Both sides of a robot's forearm are open trays that need a removable cover against splashes and knocks in transport. With the wrist axis as origin, each flat rim is an arc of radius 35 mm whose sides widen at 10° to ±47 mm, then run straight back to x = −219. M3 threads lie at (−214, ±40), (−103, ±43.2), (−12, ±33.8) and (31.2, 0). A 1.2 mm foam seal on the rim works best at 0.8 mm. On one side, belt pulleys at x = 0 and −127 stand 20 mm above the rim with hubs of 10 mm radius, and have flanges of up to 15.5 mm radius 12.4 mm above it. A robot takes two covers, so 2,400 a year.

At 2,400 a year a mould pays, provided that one shape fits both sides. The rim is symmetrical about its centre line, so it can. ABS takes knocks and needs no paint.

The cover is a dish 24 mm high with a 2.5 mm wall. Its ceiling lies 22.3 mm above the rim once the seal's gap is counted, which clears the pulleys by 2.3 mm. A short 8 mm skirt leads into a broad bevel that is 23 mm wide in plan. At the round end the bevel still passes the pulley's hub by just over 2 mm, and it leaves no sharp corner to be hit.

Each of the seven screws stands in a recess 6.6 mm wide, open to the edge, so its 5.5 mm head is sunk and the mould needs no slides. Under each screw a solid foot 0.8 mm high bears on the rim. The feet set the foam's squeeze, and the screws cannot bow the cover. Skirt and recesses are drafted.

The model, in FreeCAD:

```python
"""Forearm cover. The wrist axis is x = y = 0; z = 0 is the dish's lower edge, 0.8 above the rim, on which the feet stand."""

import math
import FreeCAD as App
import Part
from FreeCAD import Vector


def both(*points):
    """The points and their mirror images across the link."""
    return [*points, *((x, -y) for x, y in points[::-1] if y)]


CLEAR = {3: 3.4, 4: 4.5, 5: 5.5, 6: 6.6, 8: 9, 10: 11}
GASKET_GAP = 0.8
COVER_FOOT = {3: 5.4, 4: 6.6}  # a moulded cover bears on a foot at each screw, which sets the foam's squeeze
SKIRT, BEVEL, HEIGHT, WALL, SCREW, NOTCH, FLOOR = 8, 23, 24, 2.5, 3, 6.6, 3.2
FORK_REAR, FORK_H, FORK_R, FORK_TAPER = -219, 47, 35, 10
FORE_SCREWS = both((-214, 40), (-103, 43.2), (-12, 33.8), (31.2, 0))


def stack(outline, *levels):
    """A drafted or bevelled body through (inset, z) levels of an outline."""
    return Part.makeLoft([outline(inset, z) for inset, z in levels], True, True)


def level(shape, z):
    return [e for e in shape.Edges if all(abs(v.Z - z) < 0.01 for v in e.Vertexes)]


def edge_normal(outline, point):
    """Direction in degrees from a screw to the nearest edge."""
    at = Vector(point[0], point[1], 0)
    near = outline(0).distToShape(Part.Vertex(at))[1][0][0] - at
    return math.degrees(math.atan2(near.y, near.x))


def toward_edge(shape, outline, points):
    """Copies of a shape at the points, with its x axis toward the nearest edge."""
    copies = []
    for p in points:
        turn = App.Rotation(Vector(0, 0, 1), edge_normal(outline, p))
        copies.append(shape.transformed(App.Placement(Vector(p[0], p[1], 0), turn).toMatrix()))
    return copies


def slot(length, d, z):
    """A slot's wire, from a centre on the z axis to one at x = length."""
    r = d / 2
    return Part.Wire([
        Part.LineSegment(Vector(0, -r, z), Vector(length, -r, z)).toShape(),
        Part.Arc(Vector(length, -r, z), Vector(length + r, 0, z), Vector(length, r, z)).toShape(),
        Part.LineSegment(Vector(length, r, z), Vector(0, r, z)).toShape(),
        Part.Arc(Vector(0, r, z), Vector(-r, 0, z), Vector(0, -r, z)).toShape(),
    ])


def notches(outline, points, d, z0, z1):
    """Drafted recesses that open toward the edge, one at each rim screw."""
    draft = (z1 - z0) * math.tan(math.radians(1.5))
    notch = Part.makeLoft([slot(20, d, z0), slot(20, d + 2 * draft, z1)], True, True)
    return toward_edge(notch, outline, points)


def cover_bodies(outline, screws):
    """The outside of a side cover with its screw recesses, and the room in it."""
    def dish(wall, low):
        drop = wall * 0.55
        body = stack(outline, (wall + 0.035 * low, low), (wall + 0.035 * SKIRT, SKIRT - drop), (BEVEL + 0.3 * wall, HEIGHT - wall))
        body = body.makeFillet(9 - wall, level(body, HEIGHT - wall))
        return body.makeFillet(3.6 - wall, level(body, SKIRT - drop))

    outside, inside = dish(0, 0), dish(WALL, -1)
    skin = outside.cut(notches(outline, screws, NOTCH, FLOOR, HEIGHT))
    room = inside.cut(notches(outline, screws, NOTCH + 1.6 * WALL, -2, HEIGHT))
    return skin, room


def feet(outline, screws, m):
    """The pads under a cover's screws; they run out to its edge."""
    up = Vector(0, 0, GASKET_GAP)
    edge = Part.Face(outline(0, -GASKET_GAP)).extrude(up)
    pad = Part.Face(slot(10, COVER_FOOT[m], -GASKET_GAP)).extrude(up)
    return [p.common(edge) for p in toward_edge(pad, outline, screws)]


def screw_holes(screws, m, floor):
    """What the core pins leave in a moulded cover: round holes."""
    return [Part.makeCylinder(CLEAR[m] / 2, floor + 2, Vector(x, y, -2)) for x, y in screws]


def moulded(skin, room, pads, holes):
    shell = skin.cut(room)
    shell = shell.fuse(pads).removeSplitter()
    return shell.cut(holes).removeSplitter()


def side_cover(outline, screws):
    """The outside, the room, the feet and the holes."""
    return *cover_bodies(outline, screws), feet(outline, screws, SCREW), screw_holes(screws, SCREW, FLOOR)


def fork_outline(inset, z=0):
    r, h, a = FORK_R - inset, FORK_H - inset, math.radians(FORK_TAPER)
    knee = (r / math.cos(a) - h) / math.tan(a)
    bend, corner = 200 - inset, 4 + inset / 4
    bend_x = knee - bend * math.tan(a / 2)
    corner_x = FORK_REAR + inset + corner

    # radius, centre and angles of each arc, counterclockwise from the wrist
    arcs = [
        (r, 0, 0, FORK_TAPER - 90, 90 - FORK_TAPER),
        (bend, bend_x, h - bend, 90 - FORK_TAPER, 90),
        (corner, corner_x, h - corner, 90, 180),
        (corner, corner_x, corner - h, 180, 270),
        (bend, bend_x, bend - h, 270, 270 + FORK_TAPER),
    ]
    points = []
    for radius, x, y, start, end in arcs:
        angles = [math.radians(t) for t in (start, (start + end) / 2, end)]
        points.append([Vector(x + radius * math.cos(t), y + radius * math.sin(t), z) for t in angles])

    edges = []
    for arc, following in zip(points, points[1:] + points[:1]):
        edges.append(Part.Arc(*arc).toShape())
        edges.append(Part.LineSegment(arc[2], following[0]).toShape())
    return Part.Wire(edges)


def forearm_cover_features():
    return side_cover(fork_outline, FORE_SCREWS)


result = moulded(*forearm_cover_features())
Part.show(result)
```
